A stepper motor drives a ball screw through a floating disc; one of these hubs sits on each shaft. The same part must serve both, so the yearly need is 2,000.

Both shafts are 5 mm with a flat 0.5 mm deep. The disc is acetal, 16 mm across and 8 long, with a 5.4 mm bore and a slot across each face, 3.2 mm deep. On the motor side the slot is 4.00 mm wide with 0.7 mm chamfers at its mouth; on the screw side it is 3.92 mm, to grip. A gap of 0.25 mm stays between hub and disc.

Torque reaches 0.27 N m at up to 3,000 rpm. The motor is pushed on blind, with the shafts up to 10 degrees out of phase. The narrowest bore round the coupling is 22 mm, and a key can come in from the side 3 mm from the hub's back face. The screw's end must pass through its hub into the disc.

The disc's slots call for a tongue, and the blind fit calls for a way into the slot. I turn the hub from 6061 bar, ream it, and mill the tongue.

The body is 16 mm across, like the disc, and 6 mm long. The tongue is 3.96 mm wide: 0.04 mm loose in the motor's slot and 0.04 mm tight in the screw's. It stands 3.2 mm high. Chamfers of 0.7 mm on tongue and slot add to 1.4 mm, which at 8 mm radius is 10 degrees.

The 5 mm bore runs right through, so the screw's end can reach the disc, and splits the tongue in two. At 0.27 N m each half presses with about 28 N. Between the chamfers some 9 mm² touch, so the acetal sees about 3 MPa.

An M3 set screw, 3 mm from the back face, bears on the shaft's flat.

The part in FreeCAD (millimetres):

```python
"""Coupling hub."""

import FreeCAD as App
import Part
from FreeCAD import Vector

LEAD_IN = 0.3  # chamfer at the mouths of holes
SHAFT_D = 5
HUB_D, HUB_L, TENON_W, TENON_H = 16, 6, 3.96, 3.2
TENON_LEAD_IN = 0.7  # on the tenon and on the motor's slot: they find each other from 10 degrees out of line
DOWN = Vector(0, -1, 0)
BOTH = (-1, 1)
HUB_TAP = 3

flank, top = TENON_W / 2, HUB_L + TENON_H
beside = [(flank, HUB_L), (HUB_D, HUB_L), (HUB_D, top), (flank - TENON_LEAD_IN, top), (flank, top - TENON_LEAD_IN)]

hub = Part.makeCylinder(HUB_D / 2, top)
hub = hub.makeChamfer(LEAD_IN, [e for e in hub.Edges if isinstance(e.Curve, Part.Circle)])

for side in BOTH:
    points = [Vector(-HUB_D, side * y, z) for y, z in beside]
    profile = Part.Face(Part.makePolygon(points + points[:1]))
    hub = hub.cut(profile.extrude(Vector(2 * HUB_D, 0, 0)))

# shaft bore
hub = hub.cut(Part.makeCylinder(SHAFT_D / 2, top))
hub = hub.cut(Part.makeCone(SHAFT_D / 2 + LEAD_IN, SHAFT_D / 2, LEAD_IN))

# tapped hole from the side into the bore, started just outside the hub
mouth = Vector(0, HUB_D / 2 + LEAD_IN, HUB_L / 2)
hub = hub.cut(Part.makeCone(HUB_TAP / 2 + 2 * LEAD_IN, HUB_TAP / 2, 2 * LEAD_IN, mouth, DOWN))
hub = hub.cut(Part.makeCylinder(HUB_TAP / 2, HUB_D / 2 - 1 + LEAD_IN, mouth, DOWN))

result = hub.removeSplitter()
Part.show(result)
```
